- Closes one end of an oil-filled track wheel, and keeps its bearing on the fixed axle.
- All positions are from the wheel's middle, along the axle.
- Axle: 35.01 mm. The bearing's inner ring ends at 75 mm.
- Cassette seal 45 × 72 × 10, from 76.5 to 86.5 mm; its sleeve sits on this part.
- The turning hub has an end recess 80 mm across, from 87.5 to 93 mm.
- The nearest frame plate stands at 96 mm.
- Side thrust: up to 5 kN outward when the robot turns on the spot.
- Runs in mud, grit and water.
- Needed: 720 a year.

There are 21 mm between bearing and frame for a seal seat, a dirt guard and an axial stop, so one turned ring does all three. It is 20.5 mm long, which leaves 0.5 mm to the frame plate.

The bore is 34.98 mm, a press fit of 0.03 mm. On a 45 mm outside diameter that gives about 35 MPa of pressure, and with a friction of 0.12 over 20 mm it holds some 9 kN against the 5 kN thrust.

The 45 mm neck carries the seal, with a chamfer to lead it on. Beyond it a 79 mm rim stands in the hub's recess, 0.5 mm from its wall and 1 mm from its floor. This narrow labyrinth keeps coarse mud off the seal. Beyond 55 mm diameter the outer face slopes back by 2.5 mm to the rim.

S235 is strong enough. The zinc plating leaves out the bore, where it would change the fit.

The model, in FreeCAD:

```python
"""Wheel collar. Pressed on the axle, against the bearing. The seal sits on its neck, and its rim shuts the hub's end but for a labyrinth."""

import FreeCAD as App
import Part
from FreeCAD import Vector

HUB_L = 186
AXLE_D = 35.01
WHEEL_SEAL = (45, 10)
BEARING_END = 75
COLLAR_END = 95.5
LABYRINTH = (80, 87.5)


def turned(profile):
    """Revolves a profile of (diameter, z) about z."""
    points = [Vector(d / 2, 0, z) for d, z in profile]
    outline = Part.makePolygon(points + points[:1])
    return Part.Face(outline).revolve(Vector(0, 0, 0), Vector(0, 0, 1), 360)


bore, neck, rim, face = AXLE_D - 0.03, WHEEL_SEAL[0], LABYRINTH[0] - 1, LABYRINTH[1] + 1
collar = turned([(bore, BEARING_END + 0.5), (bore + 1, BEARING_END), (neck - 1.5, BEARING_END), (neck, BEARING_END + 1.5), (neck, face), (rim, face), (rim, HUB_L / 2), (neck + 10, COLLAR_END), (bore, COLLAR_END)])

result = collar
Part.show(result)
```
